Pulls on a motor's encoder lead must not reach the small plug inside the cover. Your part holds the lead's 6.5 mm round rubber-like sheath against a plastic bed.

The datum is the top of the bed. Two bosses, 6.2 mm across, end there 9.7 mm either side of the lead's centre line. Each has a clear hole for an M3 screw with a 5.6 mm head, which goes on into metal below. Between the bosses two walls run across under the lead, level with the bosses. They are 1.5 mm thick and 4 mm apart between centres.

It is a dry place at up to 100 °C. The sheath must be gripped firmly but not cut. 20,000 a year.

A bridge-shaped strap does this with two screws. It is stamped from 1.21 mm DC01, bent in the same die and zinc plated.

The height inside sets the grip: 5.4 mm for a 6.5 mm sheath, a squeeze of 1.1 mm once the ears seat on the bosses. The screws can then be tightened fully without crushing the lead further. The opening is 7 mm wide, so the sheath enters with 0.25 mm a side.

Along the lead the strap is 7 mm long and covers both walls, which span 5.5 mm. Its two end edges press across the sheath; left square, with a stamping burr, they could cut it. So both have a 0.3 mm radius on the inside, coined in the die from ear to ear, and the burr lies on the outside. The 6.4 mm left between the radii still covers the walls and the 6.2 mm bosses. The bends have a 1 mm inside radius. The ears have 3.4 mm holes at ±9.7 mm and flat room for the screw heads, and their corners are cut off by 1 mm.

CAD program (CadQuery, mm):

```python
"""Lead clamp. Z = 0 is the underside of its ears; the lead runs along Y."""

import math
import cadquery as cq

M3_CLEAR = 3.4
CLAMP_SCREW_R = 31.4
CLAMP_ANGLES = (72, 108)
CLAMP_T, CLAMP_W, CLAMP_BEND_R, CLAMP_ROOM, CLAMP_CORNER = 1.21, 7, 1, (7, 5.4), 1
CLAMP_EDGE_R = 0.3  # coined on the inside, where the edges press on the sheath; the burr lies outside


def polar(radius, angle):
    return (radius * math.cos(math.radians(angle)), radius * math.sin(math.radians(angle)))


CLAMP_SCREWS = [polar(CLAMP_SCREW_R, angle) for angle in CLAMP_ANGLES]
CLAMP_X, _ = CLAMP_SCREWS[0]

width, height = CLAMP_ROOM
end = CLAMP_X + CLAMP_W / 2
inner_r = CLAMP_BEND_R
outer_r = CLAMP_BEND_R + CLAMP_T

# half of the bent strip, from the middle of the bridge to the end of the ear and back
clamp = (
    cq.Workplane("XZ", origin=(0, CLAMP_W / 2, 0))
    .moveTo(0, height)
    .lineTo(width / 2 - inner_r, height)
    .tangentArcPoint((inner_r, -inner_r))
    .lineTo(width / 2, outer_r)
    .tangentArcPoint((outer_r, -outer_r))
    .lineTo(end, 0)
    .lineTo(end, CLAMP_T)
    .lineTo(width / 2 + outer_r, CLAMP_T)
    .tangentArcPoint((-inner_r, inner_r))
    .lineTo(width / 2 + CLAMP_T, height - inner_r)
    .tangentArcPoint((-outer_r, outer_r))
    .lineTo(0, height + CLAMP_T)
    .close()
    .extrude(CLAMP_W)
    .mirror("YZ", union=True)
)
clamp = clamp.edges("|Z").edges("<X or >X").chamfer(CLAMP_CORNER)

holes = (
    cq.Workplane("XY")
    .pushPoints([(-CLAMP_X, 0), (CLAMP_X, 0)])
    .circle(M3_CLEAR / 2)
    .extrude(CLAMP_T)
)
clamp = clamp.cut(holes)

# from under the bridge it runs on round the bends and along the ears
result = clamp.edges("|X").edges(">>Z[-2]").fillet(CLAMP_EDGE_R)
```
